The upper end of a lift actuator hangs from this part. It lets the actuator ride up against two springs, so that polishing pads follow the floor.

- Datum: the actuator's axis.
- It slides 50 mm on two upright screws, 45 mm to each side. At the bottom it rests on their 16 mm heads.
- A plastic guide sits on it round each screw: flange 39 mm, spigot 13 mm, up to 6 mm long. A 37 mm spring stands on each.
- Two 6 mm ears for the actuator's pin hang below, inner faces 10.5 mm off the axis, with tabs 16 mm wide and 5 mm deep.
- Fixed plates begin 28 mm behind the axis.
- Load: 1,500 N at the ears if the actuator stalls.
- 1,000 needed a year.

Springs, screws and ears all act along one line, so the part is a straight bar with round ends, laser-cut from 6 mm S235. It is 134 mm long and 44 mm wide. That leaves 2.5 mm round each guide's flange and stays 6 mm clear of the plates behind.

The guide holes are 13 mm. They hold the spigots by a light press fit, and leave a steel ring 1.5 mm wide for the 16 mm screw heads to land on, so the plastic does not carry the hanging load.

The ears' tabs sit in two slots of 6.3 × 16.3 mm and are welded. That is the weakest section: a stall bends it with 750 × 31.5 = 23.6 N m, on 27.7 mm of remaining width. The stress is 142 MPa, below the 235 MPa yield even if the weld adds nothing.

The model, in build123d:

```python
"""Anchor."""

import math
from build123d import *

PLATE = 6
TAB, TAB_PLAY = 16, 0.3  # the ears' tabs stand in slots for welding: their width, and the slots' play
CLEVIS_X = 10.5
SPRING_OD = 37
SPRING_X = 45
GUIDE_SEAT = 13


def corner(before, at, after):
    """The arc that rounds a corner (u, v, radius), as a function: its point at t, from 0 to 1, with the outline grown by grow."""
    a, b = math.atan2(at[1] - before[1], at[0] - before[0]), math.atan2(after[1] - at[1], after[0] - at[0])
    sweep = (b - a + math.pi) % (2 * math.pi) - math.pi
    radius = at[2] if len(at) > 2 else 0
    back = radius * math.tan(abs(sweep) / 2)
    start = (at[0] - back * math.cos(a), at[1] - back * math.sin(a))
    radius = math.copysign(radius, sweep)
    return lambda t, grow=0.0: (start[0] - radius * math.sin(a) + (radius + grow) * math.sin(a + sweep * t), start[1] + radius * math.cos(a) - (radius + grow) * math.cos(a + sweep * t))


def arcs(corners):
    return [corner(corners[k - 1], c, corners[(k + 1) % len(corners)]) for k, c in enumerate(corners)]


def outline(corners):
    """A face within corners (u, v) or (u, v, radius)."""
    edges, bends = [], arcs(corners)
    for arc, following in zip(bends, bends[1:] + bends[:1]):
        if math.dist(arc(0), arc(1)) > 1e-6:
            edges.append(Edge.make_three_point_arc(arc(0), arc(0.5), arc(1)))
        if math.dist(arc(1), following(0)) > 1e-6:
            edges.append(Edge.make_line(arc(1), following(0)))
    face = Face(Wire(edges))
    return face if face.normal_at().Z > 0 else -face


def oblong(width, height, z, radius):
    return [(-width / 2, z - height / 2, radius), (width / 2, z - height / 2, radius), (width / 2, z + height / 2, radius), (-width / 2, z + height / 2, radius)]


def holes(places, d):
    """Round holes in the sketch at hand; a tapped one is drawn at its thread's diameter."""
    return [Face(Wire.make_circle(d / 2, Plane((*p[:2], 0)))) for p in places]


def tab_slots(x, places):
    """Slots for the tabs of two plates whose inner faces lie at x and -x."""
    return [Pos(side * (x + PLATE / 2), 0) * outline(oblong(PLATE + TAB_PLAY, TAB + TAB_PLAY, v, 0)) for side in (1, -1) for v in places]


def mirrored(places):
    return [(side * p[0], *p[1:]) for side in (1, -1) for p in places]


with BuildPart() as anchor:
    with BuildSketch():
        SlotCenterToCenter(2 * SPRING_X, SPRING_OD + 7)
        add(holes(mirrored([(SPRING_X, 0)]), GUIDE_SEAT) + tab_slots(CLEVIS_X, [0]), mode=Mode.SUBTRACT)
    extrude(amount=PLATE)

result = anchor.part
```
